Engine noise gets out through the thin steel roof of our generator canopy. Line the bay above the radiator hoses, round the coolant filler's hatch.

Measure from the ceiling, on the roof's centre line, at the edge of the front rib's flange. The next rib's web stands 660 mm behind. The ceiling is flat for 668 mm to each side, then falls at 29 degrees toward the eaves. The hatch's frame is a 292 mm square, 8 mm thick, fixed to the ceiling with its centre 220 mm behind the datum. It must stay free, so that someone can pour coolant through.

The eaves lie 78 mm below the ceiling, and nothing should hang lower. A lagged exhaust pipe passes below, its top 268 mm under the ceiling. Its two flanges are bare and hot; they stand 50 to 72 mm behind the datum, 400 mm to the left, and come up to 243 mm under the ceiling. Air here is warm and may be oily. The part goes in from below, between the roof's inturned edges, which are 1,420 mm apart, onto the painted sheet. 150 a year.

Sound is soaked up best by thick foam, so I use most of the depth: 60 mm of acoustic foam, which ends 18 mm above the eaves, about 208 mm from the exhaust lagging and 183 mm from the bare flanges. It is light enough to be glued to the ceiling.

Bare foam would soak up oil above the hot flanges, and could catch fire. I therefore use flame-retardant melamine foam, which chars but doesn't melt or drip. An oil-tight aluminised polyester film covers its lower face and all its cut edges, those of the window and the steps too. The film is about 0.025 mm thick, thin enough to let the engine's noise through into the foam, and it takes up none of the gaps to speak of. The upper face stays bare for the glue.

The block is 1,410 mm wide and 658 mm long, which leaves 1 mm at each rib. At that width its upper corners would hit the sloping sheet. I cut them back in a step, 38 mm wide and 21 mm deep. A step is a simple pass for a router, where a matching slope would need a tilted tool, and the foam still reaches out under the slope.

For the hatch there is a 300 mm square window with 8 mm corners, 4 mm clear of the frame all round. It goes through the full thickness, so nothing overhangs the filler. Routing suits 150 a year: the outline, window and steps come from one program, without a cutting die. The film is stuck on after routing, so that no cut edge is left open.

The part in CadQuery (millimetres):

```python
"""Hatch roof lining.

The origin is on the roof's centre line, at the lining's lower front edge: 1 mm behind the brief's datum and 60 mm below the ceiling.
y runs to the rear, z up. RIBS_Y and HATCH_Y are counted from the canopy's front end.
Flame-retardant melamine foam; the aluminised film on its lower face and all its cut edges, 0.025 thick, is left off.
"""

import cadquery as cq

RIB_FLANGE = 40
RIBS_Y = (490, 1190)  # on either side of the hatch
ROOF_LINING, ROOF_LINING_HALF, ROOF_REBATE = 60, 705, (38, 21)  # its ends are rebated under the bevels
HATCH_Y = 750
HATCH = 300

# The lining reaches from the front rib's flange to the next rib's web, less 1 mm at each
front, rear = RIBS_Y[0] + RIB_FLANGE + 1, RIBS_Y[1] - 1
depth = rear - front

lining = cq.Workplane("XY").box(2 * ROOF_LINING_HALF, depth, ROOF_LINING, centered=(True, False, False))

rebates = (
    cq.Workplane("XY", origin=(0, depth / 2, ROOF_LINING - ROOF_REBATE[1]))
    .rarray(2 * ROOF_LINING_HALF - ROOF_REBATE[0], 1, 2, 1)
    .rect(ROOF_REBATE[0], depth)
    .extrude(ROOF_REBATE[1])
)

y = HATCH_Y - front
hatch = (
    cq.Workplane("XY", origin=(0, y, 0))
    .rect(HATCH, HATCH)
    .extrude(ROOF_LINING)
    .edges("|Z")
    .fillet(8)
)

result = lining.cut(rebates).cut(hatch)
```
